Upper surface of a drone's tailplane, outdoors in sun and rain. Its span between the two tail corners is 729.7 mm. All sizes run back from the leading edge and up from the chord plane, where a matching lower skin meets it.

The outer surface must be 10.7 mm high at 36 mm back, 11.9 at 60, 11.0 at 87 and 7.4 at 119.5, where the elevator's hinge spar closes the section and the fixed part ends. Underneath it is bonded to a 4 mm spar at 36 mm, foam webs at 87 mm, ribs 170 mm either side of the middle, a strip behind the leading edge, and a 22 mm long plug at each end. The elevator's servo frame also stands on its inner face.

Air load is about 0.45 kPa in fast flight. Mass here counts double, since it sits a metre behind the wing. We need 150 a year.

Being this far aft, the skin should be as thin as its supports allow. The spar, webs and hinge spar hold it at 36, 87 and 119.5 mm back, so no free strip is much over 50 mm wide. At 0.45 kPa, 0.8 mm is enough.

I form it from ASA sheet, which stands sun and rain. For 150 a year one tool with a single face is all it needs.

- The section is split at the chord plane. The half shell has no undercut and lifts straight off the tool.
- The tool shapes the inner face, the one that is glued to spar, ribs and webs.
- The rim stops 0.08 mm above the chord plane, half the glue line between the two skins.
- The rear edge is trimmed at 119.5 mm, level with the back of the hinge spar.
- It is 729.3 mm long, so 0.2 mm stays free at each tail corner.

The part in CadQuery (millimetres):

```python
"""Stabiliser upper skin. x = 0 is the middle of the span and z = 0 the chord plane; y runs forward, and the leading edge lies at y = -925."""

import math
import cadquery as cq

RIM = 0.08
TAIL_FOIL = (0.05, 0.30, 0.1225)
CURVED = 0.6  # share of the chord ahead of the straight part
EDGE = 1.2  # half the trailing edge's thickness
FLAP = 50
HINGE_GAP = 0.5
BOOM_X, BOOM_Z = 430, 292
TAIL_CHORD = 170
FIN_LEAN = 10
STAB_Z, STAB_LE, CORNER_R = 495, -925, 35
FIN_TOP = (STAB_Z - BOOM_Z - CORNER_R * (1 - math.sin(math.radians(FIN_LEAN)))) / math.cos(math.radians(FIN_LEAN))
STAB_HALF = BOOM_X - FIN_TOP * math.sin(math.radians(FIN_LEAN)) - CORNER_R * math.cos(math.radians(FIN_LEAN))
TAIL_SKIN = 0.8


def flank(le, chord, form, inset=0, short=0):
    """Points (y, height) of one flank: a cubic from the nose, then the end of its straight part, cut short ahead of the trailing edge."""
    nose, crest, slope = form

    def line(ahead):
        return (le - chord + ahead, EDGE + slope * ahead - inset * math.hypot(1, slope))

    return [
        (le - inset, 0),
        (le - inset, nose * chord - 1.5 * inset),
        line((1 - crest) * chord),
        line((1 - CURVED) * chord),
        line(max(short, inset)),
    ]


def panel(x0, x1, inset=0, short=0, skirt=0):
    """The upper half of the aerofoil from x0 to x1, which a skirt carries on past the chord line."""
    side = flank(STAB_LE, TAIL_CHORD, TAIL_FOIL, inset, short)
    profile = (
        cq.Workplane("YZ", origin=(x0, 0, 0))
        .bezier(side[:4])
        .lineTo(*side[4])
        .lineTo(side[4][0] - skirt / 10, -skirt)
    )
    if skirt:
        profile = profile.lineTo(side[0][0] + skirt / 10, -skirt)
    return profile.close().extrude(x1 - x0)


x0 = 0.2 - STAB_HALF
x1 = STAB_HALF - 0.2
wall = TAIL_SKIN
short = FLAP + HINGE_GAP

below_rim = (
    cq.Workplane("XY", origin=(0, STAB_LE - TAIL_CHORD / 2, RIM))
    .rect(2 * STAB_HALF, 2 * TAIL_CHORD)
    .extrude(-5)
)

result = (
    panel(x0, x1, short=short)
    .cut(panel(x0 - 5, x1 + 5, inset=wall, skirt=3))
    .cut(below_rim)
)
```
